- The backbone of a robot's vacuum gripper; everything else on the gripper hangs from it or stands on it.
- Datum: the tool axis; x runs lengthwise.
- Robot side: four M10 screws from above at (±116, ±60), two 8 mm dowels at (±116, 0).
- Below: two vacuum boxes, 296 mm long in x and 340 mm wide with their caps, centred at x ±150. Each has M6 threads at −115, 0 and 115 mm from its centre in x, and at y ±125.
- On top: two ejectors at x ±184, each with a 16 mm suction spout passing down and M5 screws at y ±83.
- At each end: an 8 mm hood plate, held by M5 screws at y −120, 0 and 120, to finish flush with the boxes.
- Load: 240 kg, possibly all under one box.
- Light, since it counts as payload.
- 400 a year.

Flush ends fix the size. The boxes span 596 mm, less two 8 mm hood plates leaves 580 mm, and the width follows the boxes at 340 mm.

With the whole load under one box, 2,354 N acts 34 mm outside the robot's screws. That is 80 Nm, or about 10 MPa in a 12 mm plate. Threads settle the thickness instead: 12 mm gives the M10 screws a full diameter of thread and leaves 3.5 mm above and below the M5 threads in the end faces.

6061 makes it about 6 kg, where steel would take 17 kg of the payload. A 130 mm opening in the middle saves another 0.4 kg.

The plate is laser-cut, then drilled and tapped. The boxes' screws pass through 6.6 mm holes from above, and the ejectors' spouts through 17 mm holes. Two reamed holes take the dowels.

The part in CadQuery (millimetres):

```python
"""Carrier plate."""

import cadquery as cq

PITCH = {3: 0.5, 4: 0.7, 5: 0.8, 6: 1, 8: 1.25, 10: 1.5, 12: 1.75, 16: 2, 20: 2.5, 24: 3}
CORE_DRILL = {3: 2.5, 4: 3.3, 5: 4.2, 6: 5, 8: 6.8, 10: 8.5, 12: 10.2, 16: 14, 20: 17.5, 24: 21}
CLEARANCE = {3: 3.4, 4: 4.5, 5: 5.5, 6: 6.6, 8: 9, 10: 11, 12: 13.5, 16: 17.5, 20: 22, 24: 25}
CUP_BORE = 146
CUP_FOOT_BOLT = (116, 60)
CARRIER_L, CARRIER_W, CARRIER_T = 580, 340, 12
MODULE_X = 150
EJECTOR_X = 184
EJECTOR_L = 150


def corners(x, y):
    return [(x, y), (-x, y), (-x, -y), (x, -y)]


def tapped(part, size, engaged, on, spots):
    """Threads for screws that go in so far."""
    lead = PITCH[size]
    thread = engaged + 2 * lead
    return (
        part.copyWorkplane(cq.Workplane(on))
        .pushPoints(spots)
        .cboreHole(CORE_DRILL[size], size, thread, thread + 2 * lead)
    )


MODULE_SPOTS = [(x, y) for x in (-115, 0, 115) for y in (-125, 125)]
SUCTION_D, END_SPOTS = 16, (-120, 0, 120)
EJECTOR_SPOTS = corners(EJECTOR_X, EJECTOR_L / 2 + 8)
UNIT_SPOTS = corners(*CUP_FOOT_BOLT)
UNIT_DOWELS = [(CUP_FOOT_BOLT[0], 0), (-CUP_FOOT_BOLT[0], 0)]

plate = (
    cq.Workplane("XY")
    .rect(CARRIER_L, CARRIER_W)
    .extrude(CARRIER_T)
    .edges("|Z")
    .fillet(3)
    .faces(">Z")
    .workplane(origin=(0, 0, CARRIER_T))
    .hole(CUP_BORE - 16)
    # threads right through the plate, at their full size
    .pushPoints(UNIT_SPOTS)
    .hole(10)
    .pushPoints(EJECTOR_SPOTS)
    .hole(5)
    .pushPoints(UNIT_DOWELS)
    .hole(8)
    .pushPoints([(s * MODULE_X + x, y) for s in (1, -1) for x, y in MODULE_SPOTS])
    .hole(CLEARANCE[6])
    .pushPoints([(EJECTOR_X, 0), (-EJECTOR_X, 0)])
    .hole(SUCTION_D + 1)
)

for s in (1, -1):
    end = cq.Plane(origin=(s * CARRIER_L / 2, 0, CARRIER_T / 2), xDir=(0, 1, 0), normal=(s, 0, 0))
    plate = tapped(plate, 5, 12, end, [(y, 0) for y in END_SPOTS])

result = plate
```
